Two round barrels, each 140 across, meet at a right angle in a painting robot's elbow, and the outer corner is cut off at 45°. We want a removable cover for that opening.

Datum is the centre of the slanted face, an ellipse 140 wide (x) and 198 long (y). It has six M4 threads, 8.5 deep: at x = ±62, y = 0, and at x = ±42, y = ±64. A gasket takes up 1 mm. Wires and plugs bulge out of the opening by up to 45 mm near its middle.

Inside there is clean air at up to 60 mbar. Outside there is paint mist, which is wiped off with thinner, so the cover should carry the barrels' shape on without ledges that collect paint. Fitters open it to change the wrist wiring. 300 a year.

To carry the barrels on smoothly I complete the corner: a quarter ball of 70 mm radius between two short barrel ends that fall away at 45°. That leaves about 65 mm of height inside at the middle, well over the wires' 45.

The double curve rules out bent sheet, and 300 a year don't pay for a die. It is sand cast in A356 with a 4 mm wall. The dome draws from the sand by itself. The rim is then faced, the screw holes are drilled and the cap is painted.

Pressure is no issue: 60 mbar on the opening lifts with about 130 N, shared by six M4 screws.

At the screws the surface stands 15 to 32 mm above the rim. Long screws would be awkward, so cast flutes lead down to seats 8 mm above the rim. They open outward, to let a key in and thinner run out. Inside, pillars back each seat. M4x16 screws engage 7 mm.

CAD program (CadQuery, mm):

```python
"""Elbow cap. Its rim lies on z = 0, which is the gasket's 1 mm above the datum on the slanted face."""

import math
import cadquery as cq

CLEAR = {3: 3.4, 4: 4.5, 5: 5.5, 6: 6.6, 8: 9, 12: 13.5}


def both_sides(*spots):
    return tuple(dict.fromkeys((side * x, y) for x, y in spots for side in (1, -1)))


GASKET_T = 1
DRAFT = 1.2  # of the patterns
SPOT_FACE = 1.5  # left under screw heads
COVER_WALL = 4
CAP_R = 70
SPOTS = both_sides((62, 0), (42, 64), (42, -64))
SCREW, SINK, SEAT = 4, 8, 8


def pillars(spots, sink, height):
    """Screw bosses inside a cover; they thicken toward its crown, for draft."""
    radius = sink / 2 + COVER_WALL + 0.3
    pillar = cq.Solid.makeCone(radius, radius + height / 30, height + 1, cq.Vector(0, 0, -1))
    return cq.Workplane("XY").pushPoints(spots).eachpoint(lambda loc: pillar.moved(loc))


def flute(spot, hub, sink, seat, top):
    """A cast groove down to a screw's seat; it opens away from the hub."""
    outward = (spot[0] - hub[0], spot[1] - hub[1], 0)
    depth = top - seat - SPOT_FACE
    width = sink + 1.5 + 2 * depth * math.tan(math.radians(DRAFT))
    return (
        cq.Workplane(cq.Plane((*spot, top), outward, (0, 0, -1)))
        .center(8, 0)
        .slot2D(16 + width, width)
        .extrude(depth, taper=DRAFT)
    )


def dome(radius):
    """The outer corner of a knee: a quarter ball between two barrels that fall away at 45 degrees."""
    centre = (0, 0, -GASKET_T / 2)
    half = (
        cq.Workplane(cq.Plane(centre, (1, 0, 0), (0, -1, 1)))
        .moveTo(-radius, 0)
        .threePointArc((0, radius), (radius, 0))
        .close()
    )
    corner = half.revolve(90, (0, 0), (1, 0), combine=False)
    barrel = (
        cq.Workplane(cq.Plane(centre, (1, 0, 0), (0, -1, 1)))
        .moveTo(-radius, 0)
        .threePointArc((0, radius), (radius, 0))
        .close()
        .extrude(-(radius + 5))
    )
    above = cq.Workplane("XY").box(4 * radius, 4 * radius, 2 * radius, centered=(True, True, False))
    return corner.union(barrel).union(barrel.mirror("XZ")).intersect(above)


casting = dome(CAP_R).cut(dome(CAP_R - COVER_WALL).cut(pillars(SPOTS, SINK, CAP_R)))
for x, y in SPOTS:
    casting = casting.cut(flute((x, y), (0, y / 2), SINK, SEAT, CAP_R))

screw_seats = cq.Workplane("XY", origin=(0, 0, SEAT)).pushPoints(SPOTS).circle(SINK / 2).extrude(2)
screws = cq.Workplane("XY").pushPoints(SPOTS).circle(CLEAR[SCREW] / 2).extrude(SEAT + 1)

result = casting.cut(screw_seats).cut(screws)
```
